A gearbox with a hollow output shaft, bore 35 mm and 140 mm long, slides onto a machine's rotor shaft and must be held there endways. Measured inward from the hollow shaft's outer end, where its face is 56 mm in diameter, the rotor shaft ends at 51 mm and has an M12 thread in its centre. The retaining piece turns with the shaft at 34 rpm, indoors, and takes the bolt's clamping force of about 35 kN; 300 are needed a year.

The bolt has to clamp the hollow shaft, not pull against the end of the rotor shaft. I turn a flanged piece from C45 bar, with a 50 mm flange 6 mm thick and a spigot 49 mm long. The spigot stops 2 mm short of the rotor shaft, so the force always goes through the flange.

The spigot is 34.94 mm in diameter. It slides into the 35 mm bore and keeps washer and bolt central. The flange bears on the ring between 35 and 50 mm, about 1,000 mm², so 35 kN gives 35 MPa. It also stays inside the 56 mm end face.

A 13.5 mm hole clears the M12 bolt. The spigot's tip has a 1 mm chamfer to find the bore, and the flange's outer rim is chamfered alike. One bar gives the whole shape, with no weld between flange and spigot.

CAD program (FreeCAD, mm):

```python
"""End washer. Its spigot centres it in the outer end of the gearbox's hollow shaft, and stops short of the rotor shaft."""

import FreeCAD as App
import Part
from FreeCAD import Vector

SEAL_D = 50
STUB_D = 35
SLIP_FIT = 0.03
END_WASHER_T = 6
GEAR_X = 270
GEAR_HUB = 140
STUB_FROM, STUB_L = GEAR_X - GEAR_HUB / 2 - 1, 90  # start and length of the rotor shaft's 35 mm end
SHAFT_TO = STUB_FROM + STUB_L
CLEAR = {3: 3.4, 4: 4.5, 5: 5.5, 6: 6.6, 8: 9, 10: 11, 12: 13.5}


def disc(d, z0, z1):
    return Part.makeCylinder(d / 2, abs(z1 - z0), Vector(0, 0, min(z0, z1)))


def end_rims(shape, z):
    """The round edges at one height of a turned piece."""
    return [e for e in shape.Edges if isinstance(e.Curve, Part.Circle) and abs(e.CenterOfMass.z - z) < 0.01]


tip = SHAFT_TO + 2 - GEAR_X - GEAR_HUB / 2
washer = disc(SEAL_D, 0, END_WASHER_T)
washer = washer.fuse(disc(STUB_D - 2 * SLIP_FIT, tip, 0)).removeSplitter()
washer = washer.makeChamfer(1, end_rims(washer, END_WASHER_T) + end_rims(washer, tip))
washer = washer.cut(disc(CLEAR[12], tip - 1, END_WASHER_T + 1))

result = washer
Part.show(result)
```
